A servo motor in a robot's elbow turns the wrist's tilt drive through this pinion, 400 of them a year. All distances run forward from the motor's mounting face. The motor's shaft is 22 mm across, with a 15 mm bore whose mouth is at 22 mm and whose floor is 14 mm behind the face; a 4 mm cross pin passes through at 10 mm. The driven wheel, 148 teeth of module 1.25 with a profile shift of −0.35, is 12 mm wide, from 58 to 70 mm, with its axis 101.25 mm away. The wheel must turn 10.6 times slower than the motor. Peak torque is 10 N m in both directions, in oil, with as little play as possible.

The ratio asks for 14 teeth. At that count an unshifted tooth would be undercut, so I shift the profile by +0.35, which also matches the wheel and keeps the centre distance. The teeth are 14 mm wide, 1 mm more than the wheel at each side.

Shank and teeth are one piece of 16MnCr5, hobbed, case-hardened and then ground on the flanks by an outside shop. The tooth roots lie on 15.25 mm, just above the 15 mm shank, so the hob runs out freely and no shoulder is needed. The shank goes right to the floor of the bore, which sets its depth.

Peak torque gives about 1.2 kN at the teeth, 42 mm beyond the mouth. The shank bends to about 155 MPa; at 12 mm it would be twice that. It is ground 0.015 mm over the bore. Over 36 mm that grip holds roughly 70 N m even at a friction of only 0.1, without any play, and the cross pin secures it.

The model, in CadQuery:

```python
"""Axis 5 pinion. z runs forward along its axis, and the motor's mounting face lies at z = 104."""

import math
import cadquery as cq

BACKLASH = 0.025
EDGE = 0.5  # chamfer of turned edges
MOTOR_WALL = 104
MOTOR_REACH = 22
MODULE, COUNT, START, END, SHIFT = 1.25, 14, 161, 175, 0.35
PINION_SHANK, PINION_GRIP, PINION_SUNK, PINION_PIN, PINION_PIN_AT = 15, 0.015, 36, 4, MOTOR_WALL + 10
PINION_MOUTH = MOTOR_WALL + MOTOR_REACH
PINION_START = PINION_MOUTH - PINION_SUNK
TIP = MODULE * (COUNT + 2 + 2 * SHIFT)


def polar(r, angle):
    return r * math.cos(math.radians(angle)), r * math.sin(math.radians(angle))


def tooth_angle(module, count, shift, thin, r):
    """Half the angle that an involute tooth of 20 degrees takes up at radius r."""
    pressure = math.radians(20)
    at = math.acos(min(1, module * count / 2 * math.cos(pressure) / r))
    return (
        (module * (math.pi / 2 + 2 * shift * math.tan(pressure)) - thin) / (module * count)
        + math.tan(pressure) - pressure - math.tan(at) + at
    )


def tooth_gap(module, count, shift, thin, start, end):
    """The gap between two teeth, lying on +x."""
    root, top = module * (count / 2 - 1.25 + shift), module * (count / 2 + 1.1 + shift)
    foot = module * count / 2 * math.cos(math.radians(20))
    radii = [root, foot, 0.6 * foot + 0.4 * top, top]
    left = [polar(r, 180 / count - math.degrees(tooth_angle(module, count, shift, thin, r))) for r in radii]
    right = [(x, -y) for x, y in left]
    return (
        cq.Workplane("XY", origin=(0, 0, start))
        .moveTo(*left[1])
        .threePointArc(left[2], left[3])
        .lineTo(top + module, 0)
        .lineTo(*right[3])
        .threePointArc(right[2], right[1])
        .lineTo(*right[0])
        .lineTo(*left[0])
        .close()
        .extrude(end - start)
    )


shank = (
    cq.Workplane("XY", origin=(0, 0, PINION_START))
    .circle((PINION_SHANK + PINION_GRIP) / 2)
    .extrude(START - PINION_START)
    .faces("<Z")
    .edges()
    .chamfer(EDGE)
)
head = (
    cq.Workplane("XY", origin=(0, 0, START))
    .circle(TIP / 2)
    .extrude(END - START)
    .edges("%CIRCLE")
    .chamfer(EDGE)
)
pin_hole = (
    cq.Workplane("YZ", origin=(0, 0, PINION_PIN_AT))
    .circle(PINION_PIN / 2)
    .extrude(PINION_SHANK, both=True)
)
pinion = shank.union(head).cut(pin_hole)

gap = tooth_gap(MODULE, COUNT, SHIFT, BACKLASH, START, END)
for k in range(COUNT):
    pinion = pinion.cut(gap.rotate((0, 0, 0), (0, 0, 1), (k + 0.5) * 360 / COUNT))

result = pinion
```
